Between the port plate and the rear head of a car air-conditioning compressor, this seal keeps discharge gas at 25 bar apart from suction gas at 2 bar. The head's discharge chamber has a 36 mm radius about the shaft axis, and a 4 mm wall parts it from the suction ring, which runs from 40 to 57.5 mm with islands round the bolts; a 7 mm channel with 3.2 mm walls crosses that ring to a 7 mm passage at (11, 57). Seven M6 bolts at 54 mm radius, the first at 70°, clamp the joint with 8 kN each, a 3 mm hole passes control gas at radius 23, 276°, on a spoke of the head, a 1.6 mm hole in the port plate bleeds crank gas into the suction ring at radius 55, 181°, and the seal lies in a recess of 59.9 mm radius with a 12.1 mm lobe about (10, 51.3), outside which an O-ring seals to the air. Yearly need: 500,000.

The land between the two gases is only 3.2 to 4 mm wide, so the seal has to press along a line. I use 0.3 mm DC01 sheet, stamped, embossed and coated with rubber: the steel holds against 25 bar and the rubber fills the machining marks.

A half bead 0.15 mm high runs round the discharge chamber, and another along the channel to its passage. The bolts press them flat, and their spring keeps the line loaded. Each slope is 0.8 mm wide and starts 0.4 mm from the opening's edge, so it fits on the land. At the control gas hole, which lies inside the chamber's circle, the raised sheet dips again and makes a ring of its own.

The suction ring gets no bead, since the O-ring outside seals to the air. The outline is 0.1 mm smaller than the recess, and its lobe lets the sheet in at one angle only. The openings follow the head's rooms.

The model, in CadQuery:

```python
"""Head gasket."""

from math import acos, atan2, cos, degrees, hypot, radians, sin, tan
import cadquery as cq


def polar(r, angle):
    return r * cos(radians(angle)), r * sin(radians(angle))


CYLINDERS = 7
STEP = 360 / CYLINDERS
GAP_ANGLE = 70  # the gap between two bores that carries the discharge passage beside its bolt
BOLT_R = 54
BOLT_HOLE = 6.6
BOLTS = [polar(BOLT_R, GAP_ANGLE + k * STEP) for k in range(CYLINDERS)]
PASSAGE = (11, 57)
PASSAGE_D = 7
CHANNEL = cq.Plane(origin=(*PASSAGE, 0), xDir=(*polar(1, GAP_ANGLE), 0), normal=(0, 0, 1))
SUPPLY_ANGLE = GAP_ANGLE + 4 * STEP
SUPPLY_R = 23
SUPPLY = polar(SUPPLY_R, SUPPLY_ANGLE)  # control gas to the crank chamber
STOCK = 0.5
DRAFT = 2
ROOM_H = 26.5
RING_R = 57.5
WALL_R = (36, 40)
CHANNEL_WALL = 3.2
FEED_D = 3
GASKET_T = 0.3
BEAD_W = 0.8
BEAD_H = 0.15
STACK_R = 59.8
LOBE = (10, 51.3)
LOBE_R = 12
LOBE_BLEND = 20


def oblong(x0, x1, half, radius=0, grow=0):
    """A rectangle along x with rounded corners, grown all round."""
    x0, x1, half = x0 - grow, x1 + grow, half + grow
    sketch = cq.Sketch().polygon([(x0, -half), (x1, -half), (x1, half), (x0, half), (x0, -half)])
    return sketch.vertices().fillet(radius + grow) if radius else sketch


def head_rooms():
    """Suction ring and discharge chamber where they open at the joint, with the channel that crosses the ring."""
    half = PASSAGE_D / 2
    lean = STOCK * tan(radians(1.5))  # the draft of bosses and channel within the stock
    outer = RING_R - 0.8 * STOCK / (21.5 + STOCK)
    inner = WALL_R[1] + ROOM_H * tan(radians(DRAFT)) * STOCK / (ROOM_H + 0.5 + STOCK)

    rooms = cq.Workplane("XY").circle(outer).circle(inner).extrude(1)
    boss = cq.Workplane("XY").placeSketch(oblong(BOLT_R - 6.5, BOLT_R + 12, 6.5, 6.4, lean)).extrude(1)
    for k in range(CYLINDERS):
        rooms = rooms.cut(boss.rotate((0, 0, 0), (0, 0, 1), GAP_ANGLE + k * STEP))
    rooms = rooms.cut(cq.Workplane(CHANNEL).placeSketch(oblong(-30, 12, half + CHANNEL_WALL, grow=lean)).extrude(1))

    chamber = cq.Workplane("XY").circle(WALL_R[0] - STOCK * tan(radians(DRAFT))).extrude(1)
    channel = cq.Workplane(CHANNEL).placeSketch(oblong(-32, half, half, half - 0.1, -lean)).extrude(1)
    supply = (
        cq.Workplane("XY")
        .placeSketch(oblong(SUPPLY_R - 3.5, 39, 3.5, 3.4, lean))
        .extrude(1)
        .rotate((0, 0, 0), (0, 0, 1), SUPPLY_ANGLE)
    )
    return rooms.union(chamber).union(channel).cut(supply)


def joint_sheet():
    """What all sheets between block and head share: the outline, and holes for bolts and passages."""
    lobe, far, near = cq.Vector(*LOBE), STACK_R + LOBE_BLEND, LOBE_R + LOBE_BLEND
    reach, angle = hypot(*LOBE), degrees(atan2(LOBE[1], LOBE[0]))
    half = degrees(acos((far**2 + reach**2 - near**2) / (2 * far * reach)))
    blends = [cq.Vector(*polar(far, angle + side * half)) for side in (-1, 1)]
    rim = [at * (STACK_R / far) for at in blends]
    tip = [lobe + (at - lobe) * (LOBE_R / near) for at in blends]
    middle = [at + ((r - at) + (t - at)).normalized() * LOBE_BLEND for at, r, t in zip(blends, rim, tip)]
    top = lobe + lobe.normalized() * LOBE_R

    def xy(v):
        return v.x, v.y

    return (
        cq.Workplane("XY")
        .moveTo(*xy(rim[1]))
        .threePointArc((0, -STACK_R), xy(rim[0]))
        .threePointArc(xy(middle[0]), xy(tip[0]))
        .threePointArc(xy(top), xy(tip[1]))
        .threePointArc(xy(middle[1]), xy(rim[1]))
        .close()
        .pushPoints(BOLTS)
        .circle(BOLT_HOLE / 2)
        .pushPoints([PASSAGE])
        .circle(PASSAGE_D / 2)
        .pushPoints([SUPPLY])
        .circle(FEED_D / 2)
        .extrude(1)
    )


def head_beads():
    """Round the discharge chamber and along its channel, and down again round the control gas hole."""
    foot = 1.5 * BEAD_W
    edge = (FEED_D + BEAD_W) / 2
    chamber = cq.Workplane(obj=cq.Solid.makeCone(WALL_R[0] + foot, WALL_R[0] + foot - BEAD_W, BEAD_H))
    dip = cq.Workplane(obj=cq.Solid.makeCone(edge, edge + BEAD_W, BEAD_H)).translate((*SUPPLY, 0))
    half = PASSAGE_D / 2
    channel = (
        cq.Workplane(CHANNEL)
        .placeSketch(
            oblong(-32, half, half, 3.4, foot),
            oblong(-32, half, half, 3.4, foot - BEAD_W).moved(cq.Location(cq.Vector(0, 0, BEAD_H))),
        )
        .loft(ruled=True)
    )
    return chamber.cut(dip).union(channel)


blank = joint_sheet().cut(head_rooms())
beads = head_beads()

# Sheet with the beads raised in it
embossed = (
    cq.Workplane("XY")
    .circle(75)
    .extrude(GASKET_T)
    .union(beads.translate((0, 0, GASKET_T)))
    .cut(beads)
)

result = blank.intersect(embossed)
```
